- Lets an electrician switch and read a 100 A circuit with its compartment shut. 80 a year.
- Datum: lower left corner of the 300 × 400 mm field; y back from the door face. Neighbouring doors begin 4 mm outside.
- Breaker shaft at x 150, z 118. Its handle has a 72 mm base and a 39.6 mm spigot flatted to 35.6; the lever, 80 mm long and 28 wide, turns from right to down.
- One 96 mm meter; three 22 mm lamps on 44 mm wide legends.
- Locks, 22 mm, at x 235, z 65 and 335, with 44 mm rings. Restraint rope, 3 mm: x 180, y 11.
- An earth strip inside covers x 33.5 to 43.5, z 247 to 361.
- Hinge axis x 11.5, y 7.5: 5 mm pin above, 4 mm below.
- Frame face at y 25 with 8 mm foam, squeezed by a quarter. Dusty room.

Handle, meter, lamps and locks only just fit on 292 × 392 mm. The shaft fixes the handle. When off, its lever points right and passes 17 mm above the lower lock's ring. The meter is centred at x 105, z 248, which leaves 46 mm between its bezel and the handle's base.

The lamps are at x 55, 105 and 155 in a row at z 342. The first hole starts at x 43.75, just clear of the earth strip. The last legend ends at x 177, well short of the lock.

The handle's hole is 40 mm with flats 36 mm apart, so that the door and not the clips takes the turning force.

The door is laser-cut from 1.9 mm steel, folded and powder coated, since 80 a year don't repay a press tool. Flanges 19 mm deep stiffen it. Their rim stops 6 mm from the frame and squeezes the foam by 25%.

The model, in CadQuery:

```python
"""Small feeder door."""

import cadquery as cq

SHEET = 1.9  # carcass, doors, covers, mounting plates, and the partitions that carry terminals
CORNER_GAP = 0.2  # between the flanges of a pan; the weld that closes it is not drawn
GAP = 8
PAN = 19
PIVOT = 7.5  # from the door's face and edge
PIVOT_X = GAP / 2 + PIVOT
PIN_HOLE = 5.3
DOG_HOLE = 4.3
STAY_HOLE = 3.5
STAY_Y = 11
STAY_X = 180  # from the hinge edge, where its loop hangs clear of the devices
LOCK_INSET = 65
LOCK_FLATS = 20.2  # of the lock's 22.5 hole
DEVICE_HOLE = 22.5
METER_CUTOUT = 92.4  # meter 96 in cutout 92.4
DEVICE_PITCH = 50
WIDE, HIGH = 300, 400
HANDLE_HOLE = 40
HANDLE_FLATS = 36


def flatted(diameter, across, at):
    """Circles with two upright flats, which keep a lock or handle from turning in its door."""
    flats = cq.Workplane("XZ").pushPoints(at).rect(across, 2 * diameter).extrude(-SHEET)
    return cq.Workplane("XZ").pushPoints(at).circle(diameter / 2).extrude(-SHEET).intersect(flats)


def folded(plane, across, length, radius=SHEET):
    """A sheet on y = 0 with two flanges folded back, about the middle of the door."""
    bend, side = radius + SHEET, across / 2
    return (
        cq.Workplane(plane, origin=(WIDE / 2, 0, HIGH / 2))
        .moveTo(-side, PAN)
        .lineTo(-side, bend)
        .tangentArcPoint((bend, -bend))
        .lineTo(side - bend, 0)
        .tangentArcPoint((bend, bend))
        .lineTo(side, PAN)
        .lineTo(side - SHEET, PAN)
        .lineTo(side - SHEET, bend)
        .tangentArcPoint((-radius, -radius))
        .lineTo(-side + bend, SHEET)
        .tangentArcPoint((-radius, radius))
        .lineTo(-side + SHEET, PAN)
        .close()
        .extrude(length / 2, both=True)
    )


def pan(wide, high, radius=SHEET):
    """A sheet on y = 0 with four flanges folded back."""
    bend, end = radius + SHEET, SHEET + CORNER_GAP
    back = cq.Workplane("XZ", origin=(WIDE / 2, PAN, HIGH / 2))
    u, v = (wide - SHEET) / 2, (high - SHEET) / 2
    uprights = back.pushPoints([(-u, 0), (u, 0)]).rect(SHEET, high - 2 * end).extrude(PAN - bend)
    levels = back.pushPoints([(0, -v), (0, v)]).rect(wide - 2 * end, SHEET).extrude(PAN - bend)
    return (
        folded("XY", wide, high - 2 * bend)
        .union(folded("ZY", high, wide - 2 * bend))
        .union(uprights)  # the flanges close up at the corners
        .union(levels)
    )


door = pan(WIDE - GAP, HIGH - GAP)

# drilled after folding
middle = cq.Workplane("XY", origin=(PIVOT_X, PIVOT, HIGH / 2))
door = door.cut(middle.circle(PIN_HOLE / 2).extrude(HIGH / 2))
door = door.cut(middle.circle(DOG_HOLE / 2).extrude(-HIGH / 2))
stay = cq.Workplane("XY", origin=(STAY_X, STAY_Y, HIGH - GAP / 2))
door = door.cut(stay.circle(STAY_HOLE / 2).extrude(-SHEET))

locks = [(WIDE - LOCK_INSET, z) for z in (LOCK_INSET, HIGH - LOCK_INSET)]
door = door.cut(flatted(DEVICE_HOLE, LOCK_FLATS, locks))

lamps = [(55 + k * DEVICE_PITCH, HIGH - 58) for k in range(3)]
door = door.cut(cq.Workplane("XZ").pushPoints(lamps).circle(DEVICE_HOLE / 2).extrude(-SHEET))

meter = cq.Workplane("XZ").center(105, HIGH - 152).rect(METER_CUTOUT, METER_CUTOUT).extrude(-SHEET)
door = door.cut(meter)

door = door.cut(flatted(HANDLE_HOLE, HANDLE_FLATS, [(150, HIGH - 282)]))

result = door
```
